Between a motor's front bearing and its belt pulley we need a spacer on the shaft that also carries the rotating shaft seal. Datum: the pulley's rear face, stations running toward the bearing.

- Shaft: 14 mm up to 0.5, then 15.01 mm.
- Bearing: its inner ring begins at 15 and is 21.4 mm across.
- Seal: 20 mm bore, pressed on from the pulley's end. Its sleeve lies from 2 to 5 and must stop there, so that its lip meets a fixed ring.
- That fixed ring has a 22 mm bore and lies from 6 to 11.5.

The pulley is pressed on against this part with up to 6 kN. It turns at 6,000 rpm. Coolant mist reaches its front end and must not creep along the shaft. Needed: 5,000 a year.

A plain round part that takes mainly end load can be turned from free-cutting bar, 11SMnPb30. Zinc plating guards the end that meets coolant.

It is 15 mm long and fills the space from pulley to bearing. The bore is reamed to 14.98 mm, nominally 0.03 mm tight on the 15.01 mm journal. That press fit is the seal along the shaft and needs no O-ring.

Outside, the first 5 mm are 20 mm across for the seal, and the rest is 21 mm. The step stops the seal's sleeve at its station. The larger part still clears the fixed ring's 22 mm bore by 0.5 mm all round.

The pulley bears on the front face, which has 99 mm² between its chamfers. There 6 kN gives 61 MPa, which this steel bears easily.

The part in FreeCAD (millimetres):

```python
"""Collar."""

import FreeCAD as App
import Part
from FreeCAD import Vector

LEAD_IN = 0.4
BEARING_FIT = 0.01
BEARING = (15, 35, 11)
BORE_CLIP = (37, 30.2, 1.5)
SEAL = (20, 37, 4)
SEAL_AT = 2
SEAL_CASE_L = 3
TRACK_T = 5.5
WAVE_ROOM = 2
TRACK_AT = SEAL_AT + SEAL[2]
FRONT_CLIP_AT = TRACK_AT + TRACK_T
WAVE_AT = FRONT_CLIP_AT + BORE_CLIP[2]
FRONT_BEARING_AT = WAVE_AT + WAVE_ROOM
COLLAR_D = 21
COLLAR_PRESS = 0.03


def half_section(points):
    """The section through (radius, z) points, to revolve."""
    corners = [Vector(r, 0, z) for r, z in points]
    return Part.Face(Part.makePolygon(corners + corners[:1]))


def pilot(d, face, end):
    """A spigot from its chamfered end to the face that it stands on."""
    way = 1 if face > end else -1
    return [(d / 2 - LEAD_IN, end), (d / 2, end + way * LEAD_IN), (d / 2, face)]


JOURNAL_D = BEARING[0] + BEARING_FIT


def chamfered_bore(d, length, lead=LEAD_IN):
    """A bore with a lead-in at both ends."""
    r = d / 2
    return [(r + lead, 0), (r, lead), (r, length - lead), (r + lead, length)]


COLLAR_L = FRONT_BEARING_AT
COLLAR_BORE = chamfered_bore(JOURNAL_D - COLLAR_PRESS, COLLAR_L, 0.3)
COLLAR_OUTSIDE = [*pilot(SEAL[0], SEAL_AT + SEAL_CASE_L, 0), (COLLAR_D / 2, SEAL_AT + SEAL_CASE_L), (COLLAR_D / 2, COLLAR_L)]

collar = half_section(COLLAR_BORE + COLLAR_OUTSIDE[::-1]).revolve(Vector(0, 0, 0), Vector(0, 0, 1), 360)

result = collar
Part.show(result)
```
